A folding strut holds up the tail boom of a small aircraft while it waits on its launcher. Its length must be adjustable by hand, and this is the sliding half.

Measured along the strut from its pivot:

- The fixed half is a tube with a 10.4 mm bore. It ends at 224, and a thumb screw at 215 presses on the sliding half.
- Inside the fixed half, the space below 52 is taken.
- The boom's saddle has a 10.2 mm socket from 289.6 to 329.6, with an M3 cross bolt at 297.6.
- From this position the saddle must go at least 60 mm in and 30 mm out, still held by the thumb screw.
- Load: about 5 N from the tail, or 50 N if someone leans on it, straight down on the saddle at 336. The raised strut stands only 26° above level, and a pin at its foot keeps it from turning.
- Outdoor use; 100 a year.

The two bores call for a 10 mm tube, which slides with 0.4 mm of play in one and 0.2 mm in the other. I saw it from stock aluminium 6063-T6 with a 1 mm wall, cross-drill it 3.2 mm for the saddle's bolt and anodise it against weather and scuffing.

The length of about 160 mm follows from the travel. In the normal position the tube reaches 54 mm into the fixed half. Drawn out by 30 mm it still has 24 mm inside, and passes the thumb screw by 15 mm. Pushed in by 60 mm it stops well short of the space that is taken.

The tube is strong enough, and bending decides it. Of the 50 N, 45 N act across the strut. With the tube drawn out by 30 mm they act 142 mm beyond the end of the fixed half and bend the tube there with 6.4 N m. On its section modulus of 58 mm³ that makes 110 MPa, against a yield of at least 170 MPa. Buckling is far off: held only at its foot, the tube would buckle near 440 N over the strut's whole 336 mm, against the 22 N that act along it.

CAD program (CadQuery, mm):

```python
"""Strut extension."""

import cadquery as cq

pitch, nose_height = 5, 470
hull = [(20, 13, -24, 4), (45, 27, -40, 11), (80, 42, -55, 21), (130, 57, -66, 36), (220, 71, -76, 53), (320, 77, -77, 65),
        (420, 77, -71, 66), (520, 71, -64, 56), (620, 61, -60, 40), (720, 51, -56, 31), (850, 41, -47, 29), (1000, 33, -34, 28),
        (1200, 26, -22, 25), (1412, 22, -21, 22)]  # x, half width, keel, crown
rail_slope = 16
rail_height = 381
rail_top = 42
pivot_at = (25, 12)
strut_x = 890
strut_top_x = 1178
saddle_length = 46
strut_tubes = ((12, 0.8), (10, 1))
strut_starts = (30, 170)


def blend(rows, at):
    """The sizes at that station, on curves through the rows that never overshoot them."""
    rates = [[(v - u) / (b[0] - a[0]) for u, v in zip(a, b)] for a, b in zip(rows, rows[1:])]
    slopes = [rates[0], *([2 * p * q / (p + q) if p * q > 0 else 0 for p, q in zip(a, b)] for a, b in zip(rates, rates[1:])), rates[-1]]
    k = min(max(sum(r[0] <= at for r in rows) - 1, 0), len(rows) - 2)
    h = rows[k + 1][0] - rows[k][0]
    t = min(max((at - rows[k][0]) / h, 0), 1)
    past = at - rows[k][0] - t * h
    return [(1 + 2 * t) * (1 - t) ** 2 * a + t * (1 - t) ** 2 * h * p + t * t * (3 - 2 * t) * b + t * t * (t - 1) * h * q + past * (p if past < 0 else q)
            for a, b, p, q in zip(rows[k], rows[k + 1], slopes[k], slopes[k + 1])][1:]


AIR = cq.Location((0, 0, nose_height), (0, 1, 0), pitch)
RAIL = cq.Location((0, 0, rail_height), (0, 1, 0), rail_slope)
pivot_z = rail_top + pivot_at[1]
keel_point = cq.Location((strut_top_x, 0, blend(hull, strut_top_x)[1] - 8))
strut_top = cq.Vector(*(RAIL.inverse * AIR * keel_point).toTuple()[0])
strut_reach = strut_top - cq.Vector(strut_x, 0, pivot_z)


def tube(d, wall, start, end, holes=()):
    """A tube along z; holes: z, d, drilled across along x."""
    part = cq.Workplane("XY", origin=(0, 0, start)).circle(d / 2).circle(d / 2 - wall).extrude(end - start)
    for z, size in holes:
        part = part.cut(cq.Workplane("YZ", origin=(0, 0, z)).circle(size / 2).extrude(d, both=True))
    return part


saddle_bolt_at = strut_reach.Length - saddle_length + 8

result = tube(*strut_tubes[1], strut_starts[1], strut_reach.Length - 6, [(saddle_bolt_at, 3.2)])
```
